- Side stop for a paper stack on a leaning tray. All media lie with their right edge against it, so it sets where the writing lands.
- Datum: the line of the paper's right edge on the tray's face; distances up the tray are from its foot line.
- Tray: 2 mm sheet, with an opening 2.3 either side of the datum, from 18.5 to 101.5 up.
- Behind the tray, two M3 studs point backward, 10.5 to the left of the datum, at 38 and 88 up.
- Stack: up to 27 thick, and it must meet a flat face right down to the last sheet. It rests on the tray's lower edge, 13 below the foot line, and on a lip 7 high at 163 up, so it leans slightly off the tray's face.
- Load: a hand squaring the stack, 20 N at the top edge.
- Users' fingers touch it.
- 300 a year.

A bent angle screwed on top of the tray would have a rounded inside corner just where the last sheets lie, and they would ride up on it. So the foot goes behind the tray and the upright comes through the opening. The bend is then below the paper, and the face is flat from the tray's surface up.

It is 2 mm steel, laser cut with one bend and powder coated. The upright is 80 mm long and stands 35 mm above the tray. The lip holds the last sheet 1.3 mm off the tray at the fence's lower end and 4.5 mm at its upper end, so the top sheet of a full stack lies at 28.3 to 31.5 mm, and would clear the edge of a 30 mm upright from 62 mm up the tray. At 35 mm it meets the face up to 96 mm, where the rounded corner drops below it. Its two front corners are rounded, 12 mm at the top and 3 mm at the bottom. The foot reaches 17 mm from the face and has two 3.4 mm holes for the studs, whose small play lets the face be set parallel.

Stress is low: 20 N x 39 mm over an 80 x 2 mm section gives 15 MPa.

The model, in FreeCAD:

```python
"""Fence. Rises through a slot of the tray, so that its face is flat down to the last sheet; x from that face"""

import FreeCAD as App
import Part
from FreeCAD import Vector

DOWN = Vector(0, 0, -1)
RIGHT = Vector(1, 0, 0)
BACK = Vector(0, 1, 0)
SHEET = 2
BEND_R = 2
SHEET_BEND = BEND_R + SHEET
CLEAR = {2: 2.4, 3: 3.4, 4: 4.5, 5: 5.5}
DATUM_X = 398  # the right edge of all media
FENCE_H, FENCE_YS, FENCE_FOOT = 35, (20, 100), 17  # a full stack leans, and reaches 31.5 at the fence's upper end
FENCE_STUDS = [(DATUM_X - 10.5, y) for y in (38, 88)]


def round_corner(panel, corner, r):
    """Rounds the corner of a panel whose edge through the sheet is centred on corner."""
    return panel.makeFillet(r, [e for e in panel.Edges if e.CenterOfMass.distanceToPoint(corner) < 1e-4])


def bend(centre, one, other, t, r=BEND_R):
    """The section of a bend about centre, between two faces that look toward one and other."""
    middle = (one + other).normalize()
    inner, outer = [
        Part.Arc(centre + one * k, centre + middle * k, centre + other * k).toShape() for k in (r, r + t)
    ]
    start, end = [
        Part.LineSegment(centre + v * r, centre + v * (r + t)).toShape() for v in (one, other)
    ]
    return Part.Face(Part.Wire([inner, end, outer, start]))


y0, y1 = FENCE_YS

foot = Part.makeBox(FENCE_FOOT - BEND_R, y1 - y0, SHEET, Vector(-FENCE_FOOT, y0, -SHEET_BEND))
for y in FENCE_YS:
    foot = round_corner(foot, Vector(-FENCE_FOOT, y, -SHEET_BEND + SHEET / 2), 3)
for x, y in FENCE_STUDS:
    foot = foot.cut(Part.makeCylinder(CLEAR[3] / 2, SHEET + 2, Vector(x - DATUM_X, y, -SHEET_BEND - 1)))

corner = bend(Vector(-BEND_R, y0, 0), RIGHT, DOWN, SHEET).extrude(BACK * (y1 - y0))

upright = Part.makeBox(SHEET, y1 - y0, FENCE_H, Vector(0, y0, 0))
for y, r in ((y1, 12), (y0, 3)):
    upright = round_corner(upright, Vector(SHEET / 2, y, FENCE_H), r)

result = foot.multiFuse([corner, upright]).removeSplitter()
Part.show(result)
```
